- Joins a moulded gear wheel to a propeller on a toy quadcopter and spins in two oil-filled bronze bushes.
- Datum: wheel's lower face, z = 0, counting up.
- Wheel: hub 3.1 long, bore Ø2.52, pressed on from the top end. The shaft must push it upward under lift.
- Bushes: bore 2.5, at z 3.35 to 5.35 and 20.9 to 22.9.
- Propeller: hexagonal socket 2.13 across flats, z 28.1 to 33.6, closed at its top; round Ø2.5 bore below. An M1.2 × 0.25 screw comes down through it and reaches 2.4 mm past the socket's top.
- Below the wheel: a cover at z -1.5 with a Ø5 hole on the axis.
- Loads: 8 mN·m, 0.5 N lift, 4,800 rpm; damp grass.
- Quantity: 400,000 a year, four in each craft.

At 400,000 a year, heading from wire beats turning, and stainless 430 heads well and stands damp grass. The die forms both the 4 mm head and the hexagon. The head lifts the wheel, and it passes the cover's 5 mm hole if a crash drives the shaft down.

The journal is ground to 2.46 mm, 0.04 under the bushes' bore. Nothing else needs grinding. Above the head a 2.6 mm knurl, 2.8 mm long, bites into the wheel's 2.52 mm bore and ends short of the lower bush.

The hexagon is 2.1 mm across flats. Its corners measure 2.42 mm, so wheel and bushes slide over it. A tapered tip finds the propeller's socket. The end is tapped 3 mm deep for 2.4 mm of screw.

That leaves 0.45 mm of wall at the flats. Taken as a 2.1 mm tube, it sees about 5 MPa at 8 mN·m. Bending in a crash is the harder case, and it needs a drop test.

The part in FreeCAD (millimetres):

```python
"""Rotor shaft, head down. Here z = 0 lies 9 mm above the wheel's lower face: add 9 to get the brief's heights."""

import math
import FreeCAD as App
import Part
from FreeCAD import Vector

GEAR_Z = -9
BUSH_BORE = 2.5
SHAFT_D = BUSH_BORE - 0.04
KNURL_D = 2.6
KNURL_L = 2.8
SHAFT_HEAD_D = 4
SHAFT_HEAD_H = 0.8
SHAFT_TOP = 24.6
HEX_AF = 2.1
HEX_L = 6.5
SHAFT_TIP_D = 1.8
PROP_SCREW_D = 1.2
TAP_DRILL = 0.95
TAP_L = 3
TAP_DRILL_L = 4.5


def hexagon(across, z):
    r = across / 2 / math.cos(math.radians(30))
    points = [Vector(r * math.cos(math.radians(60 * i)), r * math.sin(math.radians(60 * i)), z) for i in range(6)]
    return Part.Face(Part.makePolygon(points + points[:1]))


def post(d, low, high):
    """A round boss, pin or hole, d across, between two heights."""
    return Part.makeCylinder(d / 2, high - low, Vector(0, 0, low))


neck = SHAFT_TOP - HEX_L
tip = hexagon(HEX_AF, neck).extrude(Vector(0, 0, HEX_L))
tip = tip.common(Part.makeCone(SHAFT_TIP_D / 2 + HEX_L * math.tan(math.radians(30)), SHAFT_TIP_D / 2, HEX_L, Vector(0, 0, neck)))

shaft = post(SHAFT_D, GEAR_Z, neck).multiFuse([
    tip,
    post(KNURL_D, GEAR_Z, GEAR_Z + KNURL_L),
    post(SHAFT_HEAD_D, GEAR_Z - SHAFT_HEAD_H, GEAR_Z),
]).removeSplitter()

head_rim = [e for e in shaft.Edges if abs(e.CenterOfMass.z - (GEAR_Z - SHAFT_HEAD_H)) < 1e-4]
shaft = shaft.makeFillet(0.3, head_rim)

shaft = shaft.cut(post(PROP_SCREW_D, SHAFT_TOP - TAP_L, SHAFT_TOP))
shaft = shaft.cut(post(TAP_DRILL, SHAFT_TOP - TAP_DRILL_L, SHAFT_TOP))

result = shaft
Part.show(result)
```
